Fixed half of the clamp that holds a robot's cable hose to a sheet-steel post. A loose cap closes it from the front.

- Datum: hose axis, x toward the cap
- The hose wears a plastic sleeve, 50 mm dia, with a 30.4 mm high waist between lips of 54 mm dia
- The post's face is at x −40; two M4 screws come through it at y ±9, at mid height
- The cap is held by two M4 screws from the front at y ±36.5, mid height
- A hand may push or pull the hose with 150 N in any direction
- Indoors; 200 a year

Half a ring has to stand 40 mm off a flat post, so ring and standoff are milled as one piece of 6061.

The bore is 50 mm and the height 30 mm, to fill the sleeve's waist but for 0.4 mm of play; the lips then stop the sleeve from sliding. The ring's wall is 5 mm. Its face lies 0.5 mm behind the axis, so that the cap pinches the sleeve.

Behind it a block 32 mm wide reaches the post. A vertical pull of 150 N at 40 mm tips it with 6 N m. About the block's edge, 15 mm from the screws, that is 400 N, or 200 N for each M4. They get 10 mm of blind thread. The ears are 6.5 mm thick and threaded through, so the cap's screws need no nuts behind. Fillets of 4.5 mm join ears and ring.

The model, in build123d:

```python
"""Clamp saddle."""

import math
from build123d import *

PITCH = {3: 0.5, 4: 0.7, 5: 0.8, 6: 1, 8: 1.25}
CLEARANCE = {3: 3.4, 4: 4.5, 5: 5.5, 6: 6.6, 10: 11}
DRILL_POINT = 140
POST_T = 2.5
POST_BACK = -42.5
CLAMP_Z, CLAMP_H, CLAMP_R, CLAMP_GAP, CLAMP_EAR, CLAMP_HALF, CLAMP_FILLET = 310, 30, 30, 0.5, 7, 42, 4.5
CLAMP_SCREW_Y, SADDLE_HALF, SADDLE_SCREW_Y = 36.5, 16, 9
SLEEVE_D = 50


def tan(degrees):
    return math.tan(math.radians(degrees))


def facing(point, way):
    return Plane(point, z_dir=way).location


def chamfered(profile):
    """A profile of (diameter, z) or (diameter, z, chamfer), with its chamfers drawn."""
    points = []
    for k, (d, z, *size) in enumerate(profile):
        for other in (profile[k - 1], profile[(k + 1) % len(profile)]) if size else ():
            way = Vector((other[0] - d) / 2, other[1] - z).normalized() * size[0]
            points.append((d + 2 * way.X, z + way.Y))
        if not size:
            points.append((d, z))
    return points


def turned(profile):
    with BuildPart() as p:
        with BuildSketch(Plane.XZ):
            Polygon(*[(d / 2, z) for d, z in chamfered(profile)], align=None)
        revolve(axis=Axis.Z)
    return p.part


def drill_depth(d, depth):
    return depth + 3 * PITCH[d]


def bore(d, depth, lead_in=0):
    """A flat-bottomed hole, down from each place."""
    mouth = [(d + 2 * lead_in, 0), (d, -lead_in)] if lead_in else [(d, 0)]
    add(turned([(0, 0), *mouth, (d, -depth), (0, -depth)]), mode=Mode.SUBTRACT)


def drilled(d, depth):
    add(turned([(0, 0), (d, 0), (d, -depth), (0, -depth - d / 2 / tan(DRILL_POINT / 2))]), mode=Mode.SUBTRACT)


def tapped(d, depth):
    """A blind thread, with its deeper core hole."""
    drilled(d - PITCH[d], drill_depth(d, depth))
    bore(d, depth)


SADDLE_SCREWS = [(side * SADDLE_SCREW_Y, CLAMP_Z) for side in (-1, 1)]  # y, and the height on the post


def clamp_outline(saddle):
    """Half a ring with two ears, open toward +x; the saddle has a block that reaches the post."""
    with BuildSketch() as s:
        Circle(CLAMP_R)
        Rectangle(2 * CLAMP_EAR, 2 * CLAMP_HALF)
        if saddle:
            Rectangle(-POST_BACK - POST_T, 2 * SADDLE_HALF, align=(Align.MAX, Align.CENTER))
        with Locations((-CLAMP_GAP, 0)):
            Rectangle(2 * CLAMP_HALF, 3 * CLAMP_HALF, align=(Align.MIN, Align.CENTER), mode=Mode.SUBTRACT)
        fillet([v for v in s.vertices() if abs(math.hypot(v.X, v.Y) - CLAMP_R) < 0.01 and abs(v.Y) > 1], CLAMP_FILLET)
        Circle(SLEEVE_D / 2, mode=Mode.SUBTRACT)
    return s.sketch


saddle = True

with BuildPart() as p:
    extrude(clamp_outline(saddle), amount=CLAMP_H)
    with Locations([facing((0, side * CLAMP_SCREW_Y, CLAMP_H / 2), (1, 0, 0)) for side in (-1, 1)]):
        bore(4 if saddle else CLEARANCE[4], CLAMP_EAR + 1)
    if saddle:
        with Locations([facing((POST_BACK + POST_T, y, CLAMP_H / 2), (-1, 0, 0)) for y, _ in SADDLE_SCREWS]):
            tapped(4, 10)

result = p.part
```
